On the body side of a wearable forearm, a cuff is screwed to two 25 mm square tubes with 1.2 mm walls that lie face to face, and no nut may project there. A 10.1 mm hole runs through three of the four walls, starting from the body side; the fourth, next to the cuff, has a 6.6 mm hole. An M6 × 16 screw comes from each side: the cuff's reaches about 9.5 mm past the inside of the fourth wall, and the other 14.4 mm past the outer face. This part joins the two screws and keeps the tubes from being crushed. It is glued into the 10.1 mm holes, so that it does not turn with the first screw. Two share about 210 N from the arm, and eight are made a year.

A nut is ruled out, so the spacer itself becomes the thread. It is turned from 10 mm S235 bar, which slides through the 10.1 mm holes and stops against the wall with the 6.6 mm hole. The length is two tubes less that wall: 50 − 1.2 = 48.8 mm, flush with the body-side face. Tightening either screw then presses on solid bar and not on thin walls.

A 5 mm hole is drilled right through and tapped M6 for 20 mm from each end. The screws use 9.5 and 14.4 mm of that, so neither bottoms, and they stay well apart in the middle. Around the thread 2 mm of steel remains. Both ends are faced and have 0.3 mm chamfers, which help the bar into the holes and the screws into the thread. Zinc plating finishes it.

The model, in CadQuery:

```python
"""Tapped spacer."""

import cadquery as cq

SMALL, LARGE = 25, 30
WALL = {SMALL: 1.2, LARGE: 2}
M5_TAP, M6_TAP, M8_TAP = 5, 6, 8
TAP_DRILL = {M5_TAP: 4.2, M6_TAP: 5, M8_TAP: 6.8}
TAPPED_END = 20  # of thread in each end of a tapped sleeve or spacer
CRUSH_D = 10
CRUSH_LENGTH = SMALL - WALL[SMALL]  # sawn short rather than long: the wall springs down onto it
LONG_CRUSH_LENGTH = CRUSH_LENGTH + SMALL  # through both tubes, up to the wall with the 6.6 mm hole
LEAD_IN = 0.3


def tapped_bar(d, length, thread):
    """Drilled right through, and tapped from each end."""
    return (
        cq.Workplane("XY")
        .circle(d / 2)
        .extrude(length)
        .edges("%CIRCLE")
        .chamfer(LEAD_IN)
        .faces(">Z")
        .workplane()
        .hole(TAP_DRILL[thread])
        .faces(">Z")
        .workplane()
        .cskHole(thread, thread + 2 * LEAD_IN, 90, TAPPED_END)
        .faces("<Z")
        .workplane()
        .cskHole(thread, thread + 2 * LEAD_IN, 90, TAPPED_END)
    )


spacer = tapped_bar(CRUSH_D, LONG_CRUSH_LENGTH, M6_TAP)

result = spacer
```
